- Opens and shuts the hand valve between a vacuum oven and its pump, and must stay where the user leaves it.
- Datum: the pipe's axis; heights are with the valve shut.
- Seat: the sharp edge of a 5 mm hole, at 1 mm, in a 15 mm chamber. Fully open, the gap should exceed the hole's 19.6 mm².
- Bonnet: brass, fitted over the stem from above. Its lower end, at 8 mm, is the opening stop. It is tapped M10 x 1 up to 23 mm, and bored 8 mm from 25.5 to 30 mm.
- Seal: an O-ring, 7.5 x 1.5 mm, in a 10.3 mm pocket between 30 and 32 mm.
- Handwheel: plastic, underside at 36 mm, with a 6 mm square hole 9.5 mm deep. An M4 screw and washer clamp it from above.
- Load: 100 N sideways on the wheel, 50 mm up when open.
- Water vapour, no acids.
- 200 valves are built a year.

The stem seals, screws, slides through an O-ring and drives the wheel, all on one axis, so it is turned in one piece. 303 stainless machines freely, resists water vapour and runs in brass without galling.

Its tip is a 90° cone, from 3 to 11 mm across, which centres itself on the seat's edge. The 11 mm collar above it ends at 4.5 mm and meets the bonnet after 3.5 mm of lift. The gap from tip to seat is then π x (2.5 + 1.5) x 2.7 = 34 mm², more than the hole.

The M10 x 1 thread climbs at only about 2°, so friction holds any setting. Above it the shaft is 7.9 mm, which leaves the O-ring 1.2 mm, a 20% squeeze. With the valve open, 100 N acts 20 mm above the guide: 2,000 Nmm / 48 mm³ = 41 MPa.

The top is a 5.9 mm square, 9 mm long. That is 0.5 mm shorter than the wheel's hole, so the M4 screw clamps the wheel and not the stem's end.

CAD program (build123d, mm):

```python
"""Valve stem."""

from build123d import *

M4 = (4, 0.7)
STEM_THREAD = (10, 1)
RELIEF, RUN_OUT = 2, 2.5  # groove behind a male thread; drilled depth beyond a tapped one
STEM_D, STEM_THREAD_TOP, PLUG_D, PLUG_TIP_D, PLUG_TOP = 7.9, 18, 11, 3, 4.5
SQUARE, SQUARE_L, STEM_TAP = 6, 9, 8
WHEEL_Z = 36


def rod(d, z0, z1, mode=Mode.ADD):
    with Locations((0, 0, (z0 + z1) / 2)):
        Cylinder(d / 2, abs(z1 - z0), mode=mode)


def bore(d, z0, z1):
    rod(d, z0, z1, Mode.SUBTRACT)


def slab(w, h, z0, z1, mode=Mode.ADD):
    with Locations((0, 0, (z0 + z1) / 2)):
        Box(w, h, abs(z1 - z0), mode=mode)


def taper(d0, d1, z0, z1):
    with Locations(Location((0, 0, (z0 + z1) / 2), (180 * (z1 < z0), 0, 0))):
        Cone(d0 / 2, d1 / 2, abs(z1 - z0))


def tap_drill(thread):
    return round(thread[0] - thread[1], 1)


def root(thread):
    return round(thread[0] - 1.5 * thread[1], 1)


def tapped(thread, mouth, depth, run_out=RUN_OUT):
    """A blind tapped hole from z = mouth, downward if depth is negative."""
    bore(thread[0], mouth, mouth + depth)
    bore(tap_drill(thread), mouth, mouth + depth + (run_out if depth > 0 else -run_out))


def threaded(thread, shoulder, tip, relief=RELIEF):
    """A male thread with a relief at its shoulder and a chamfer at its tip."""
    way, lead = (1 if tip > shoulder else -1), (thread[0] - root(thread)) / 2
    rod(root(thread), shoulder, tip - way * lead)
    rod(thread[0], shoulder + way * relief, tip - way * lead)
    taper(thread[0], root(thread), tip - way * lead, tip)


cone_top = (PLUG_D - PLUG_TIP_D) / 2
with BuildPart() as stem:
    rod(STEM_D, WHEEL_Z, WHEEL_Z + SQUARE_L)
    slab(SQUARE - 0.1, SQUARE - 0.1, WHEEL_Z, WHEEL_Z + SQUARE_L, Mode.INTERSECT)
    rod(STEM_D, STEM_THREAD_TOP, WHEEL_Z)
    threaded(STEM_THREAD, PLUG_TOP, STEM_THREAD_TOP)
    rod(PLUG_D, cone_top, PLUG_TOP)  # stops on the bonnet when fully open
    taper(PLUG_TIP_D, PLUG_D, 0, cone_top)
    tapped(M4, WHEEL_Z + SQUARE_L, -STEM_TAP)

result = stem.part
```
